An indoor robot vehicle needs an upright cross wall near its rear end. It ties the floor plate to the upper frame and holds one edge of the plate that carries the rear castors. Heights are from the floor plate's top, widths from the centreline.

- The floor plate is 10 mm thick, with slots of 15.6 x 40.6 mm at ±60 and ±250 mm.
- The castor plate is 12 mm thick, with its underside at 83 mm. Its two tongues, 40 mm wide, enter the wall at ±130 mm.
- The upper frame rests on the wall at 168 mm. Its M8 bolts come down at ±105 and ±198 mm and reach 14 mm into the wall.
- The castor plate pushes up with as much as 1.2 kN at each tongue.
- Six cables up to 5.5 mm thick pass within 100 mm of the centre, 24 to 45 mm up.
- The side covers stand 577 mm apart.
- Indoor use; 100 a year.

The wall has to take bolts in its top edge, and that settles the thickness. In 15 mm plate, an M8 thread keeps 3.5 mm of steel on either side. The holes are 16 mm deep for bolts that enter 14.

I cut it by laser from S235, which welds well and needs no tool. It is 576 mm wide, 0.5 mm clear of each side cover. Four tabs drop 8 mm into the 10 mm floor plate and stop 2 mm short, which leaves room for a plug weld from below. Two slots of 40.6 x 12.6 mm take the castor plate's tongues with 0.3 mm of play all round, so the plates locate each other before welding.

Above each slot, 73 mm of solid plate leads the castor load up to the top edge, which presses on the upper frame. A 400 x 32 mm window lets the cables through low down, and a second of 150 x 30 mm only saves weight. The M8 threads are made after welding, so that they line up with the frame.

CAD program (build123d, mm):

```python
"""Rear bulkhead, drawn lying flat: x runs across the vehicle, y up from the ground, z through the plate. The floor plate's top is at y = 45."""

from types import SimpleNamespace as Sizes
from build123d import *

SIDE = 290
SKIN = 1.5
FIT = 0.5
SKIRT_Z = 213
REAR_SEAM = -513.5
INSIDE = SIDE - SKIN
FLOOR_Z = 35
FLOOR_T = 10
BULKHEAD_T = 15
FLOOR_TOP = FLOOR_Z + FLOOR_T
MID_BULKHEAD_X = -352
TAB_L = 40
TAB_SHORT = 2
TAB_PLAY = 0.3
REAR_TABS = (-250, -60, 60, 250)
BRIDGE_TABS = (-130, 130)
PAD_T = 12
REAR_CASTOR = Sizes(name="Rear castor", x=-413, y=180, h=128, d=100, trail=30, room=170)
STANDING, HANGING = (Align.CENTER, Align.CENTER, Align.MIN), (Align.CENTER, Align.CENTER, Align.MAX)
Y = Vector(0, 1, 0)
Z = Vector(0, 0, 1)
BOTH = (-1, 1)


def on(point, normal=Z):
    """A place on a face; its z looks out of the work."""
    return Location(Plane(origin=point, z_dir=normal))


def sunk(places, depth):
    return [place * Pos(0, 0, -depth) for place in places]


def outline(corners, plane=Plane.XY):
    """A closed sketch; a corner's third number is its radius."""
    with BuildSketch(plane) as sketch:
        Polygon(*[c[:2] for c in corners], align=None)
        for c in corners:
            if len(c) > 2:
                fillet(sketch.vertices().sort_by_distance((*c[:2], 0))[0], c[2])
    return sketch.sketch


def mirrored(half):
    """The corners of one half, and their mirror images across the first axis."""
    return half + [(c[0], -c[1], *c[2:]) for c in reversed(half) if c[1]]


def rounded(width, height, r, centre=(0, 0), plane=Plane.XY):
    with BuildSketch(plane) as sketch:
        with Locations(centre):
            RectangleRounded(width, height, r)
    return sketch.sketch


def block(xs, ys, zs, mode=Mode.ADD):
    with Locations((sum(xs) / 2, sum(ys) / 2, sum(zs) / 2)):
        Box(*(abs(b - a) for a, b in (xs, ys, zs)), mode=mode)


def holes(places, d, depth):
    """Holes from each place inward; the cut starts 0.3 outside the face."""
    with Locations(*sunk(places, -0.3)):
        Cylinder(d / 2, depth + 0.3, align=HANGING, mode=Mode.SUBTRACT)


REAR_BULKHEAD_X = REAR_SEAM
BULKHEAD_BOLTS = [(x + BULKHEAD_T / 2, s * y) for x in (REAR_BULKHEAD_X, MID_BULKHEAD_X) for y in (105, 198) for s in BOTH]


def tab_slots(width, height, spots, depth):
    with Locations(*spots):
        Box(width + 2 * TAB_PLAY, height + 2 * TAB_PLAY, depth, align=STANDING, mode=Mode.SUBTRACT)


def floor_tabs(middles, t):
    """Under an upright plate; they are plug-welded from below."""
    for middle in middles:
        block((middle - TAB_L / 2, middle + TAB_L / 2), (FLOOR_Z + TAB_SHORT, FLOOR_TOP), (0, t))


half = [(FLOOR_TOP, INSIDE - FIT), (SKIRT_Z, INSIDE - FIT)]
x = REAR_BULKHEAD_X
tabs = REAR_TABS
windows = [(400, 32, (0, 78)), (150, 30, (0, 160))]

with BuildPart() as wall:
    extrude(outline([(y, z, *r) for z, y, *r in mirrored(half)]), BULKHEAD_T)
    floor_tabs(tabs, BULKHEAD_T)
    tab_slots(TAB_L, PAD_T, [(y, REAR_CASTOR.h + PAD_T / 2) for y in BRIDGE_TABS], BULKHEAD_T)
    for width, height, centre in windows:
        extrude(rounded(width, height, 12, centre), BULKHEAD_T, mode=Mode.SUBTRACT)
    holes([on((y, SKIRT_Z, BULKHEAD_T / 2), Y) for at, y in BULKHEAD_BOLTS if at == x + BULKHEAD_T / 2], 8, 16)

result = wall.part
```
